Two rectangular connectors bring power and signals into the top of a washed-down robot. This part carries them and closes the opening in the lid. Origin at the opening's centre, X along the connectors.
- Lid opening: 160 mm across, less four ears that reach in under the outer screws and hold their threads. Round it, a groove from 166 to 194 mm diameter holds a foam ring that stands 1 mm proud.
- Connectors: centred at Y = ±33; tails 57 × 27 mm hang 22 mm through.
- Connector screws: M4 at X = ±35, Y = ±21 and ±45. The outer four pass on into threads in the lid; the inner four end in this part.
- The M4 × 16 inner screws pass 8 mm of connector foot and washer first.
- Each connector seals on this part with its own flange gasket, and all eight screws have bonded sealing washers under their heads.
- Plugs are pulled by hand. Water jets from any side.
- Yearly need: 200.

The plate is held only by four screws 57 mm from its centre, while the foam pushes back at about 90 mm. It must carry that pressure outward without bowing, so I make it 8 mm thick. That also gives the inner M4 screws 8 mm of thread, two diameters, with no nuts to hold inside.

It is a 206 mm disc of 5052 aluminium, which covers the groove by 6 mm all round. The outline and the two 58 × 28 mm windows are laser cut, leaving 0.5 mm round each tail, with 4.5 mm corners. The four inner holes are drilled and tapped M4, and the four outer ones are 4.5 mm clearance. No hole lies outside the foam ring. Tumbling breaks the edges so that the paint holds on them.

The model, in CadQuery:

```python
"""Connector plate. Its underside lies on z = 0, and the connectors' long sides, the brief's X, are turned 60 degrees from the model's X toward its Y."""

from math import cos, radians, sin
import cadquery as cq

PLATE_D, PLATE_T = 206, 8
CONNECTOR_PITCH = 66
CONNECTOR_TURN = 60
CONNECTOR_CUT = (58, 28)
CONNECTOR_GRID = (70, 24)
CLEAR = {3: 3.4, 4: 4.5, 5: 5.5, 6: 6.6, 8: 9, 10: 11}

CONNECTOR_PLANE = cq.Plane(
    origin=(0, 0, 0),
    xDir=(cos(radians(CONNECTOR_TURN)), sin(radians(CONNECTOR_TURN)), 0),
    normal=(0, 0, 1),
)
CONNECTORS = [(0, CONNECTOR_PITCH / 2), (0, -CONNECTOR_PITCH / 2)]

connector_cutouts = (
    cq.Workplane(CONNECTOR_PLANE)
    .pushPoints(CONNECTORS)
    .rect(*CONNECTOR_CUT)
    .extrude(PLATE_T)
    .edges("|Z")
    .fillet(4.5)
)

plate = (
    cq.Workplane(CONNECTOR_PLANE)
    .circle(PLATE_D / 2)
    .extrude(PLATE_T)
    .cut(connector_cutouts)
    # connector screws, in the rows between the connectors
    .rarray(CONNECTOR_GRID[0], CONNECTOR_PITCH - CONNECTOR_GRID[1], 2, 2)
    .circle(4 / 2)
    .cutBlind(PLATE_T)
    # hatch screws, in the outer rows
    .rarray(CONNECTOR_GRID[0], CONNECTOR_PITCH + CONNECTOR_GRID[1], 2, 2)
    .circle(CLEAR[4] / 2)
    .cutBlind(PLATE_T)
)

result = plate
```
